- A pivot for the slim links beside the fingers of a prosthetic hand.
- It sits in a cheek of aluminium 7075, 1.6 mm thick, with a 2 mm H7 hole right through.
- Inside the cheek, a link 1.2 mm thick swings on it; the link's eye is 2.05 mm.
- The finger's housing passes 1.3 mm inside the cheek, with up to 0.1 mm of side play either way, and must not be touched.
- It goes in from outside and must stop at the right depth by itself.
- Outside it may stand out by 0.6 mm, and cover no more than 4 mm across.
- Load: 170 N across the pin, in the middle of the link. The link swings with every stroke.
- It must not work loose or drop inward.
- 2,400 a year.

The link wears on this pin at every stroke, so it is 420 stainless: turned, hardened, then ground to 2.02 mm. In the 2 mm H7 hole that is a press fit, with 0.004 to 0.020 mm of interference. It leaves 0.03 mm of play in the link's eye, so one ground diameter serves both.

A head of 3.2 x 0.4 mm meets the cheek and sets the depth. The shank is 2.7 mm long: 1.6 mm in the cheek and 1.1 mm inside it for the link. The housing's side play can bring it from 1.3 to 1.2 mm inside the cheek, so 0.1 mm stays clear at the worst. A 2.8 mm shank, as long as cheek and link are thick, would use up this 0.1 mm and could rub on the housing.

170 N act 0.65 mm from the cheek and bend the pin with 110 N mm / 0.81 mm³ = 137 MPa, far below what hardened 420 bears. A 0.2 mm chamfer leads it into the hole.

CAD program (CadQuery, mm):

```python
"""Link pin. Pressed in, with retaining compound, until its head meets the cheek; z = 0 at its inner end."""

import cadquery as cq

LINK_PIN_D = 2.02
LINK_PIN_L = 2.7  # ends 0.1 short of the housing at its full side play
PIN_CHAMFER = 0.2
PIN_HEAD_D = 3.2
PIN_HEAD_H = 0.4

pin = (
    cq.Workplane("XY")
    .circle(LINK_PIN_D / 2)
    .extrude(LINK_PIN_L)
    .faces("<Z")
    .chamfer(PIN_CHAMFER)
    .union(cq.Workplane("XY", origin=(0, 0, LINK_PIN_L)).circle(PIN_HEAD_D / 2).extrude(PIN_HEAD_H))
)

result = pin
```
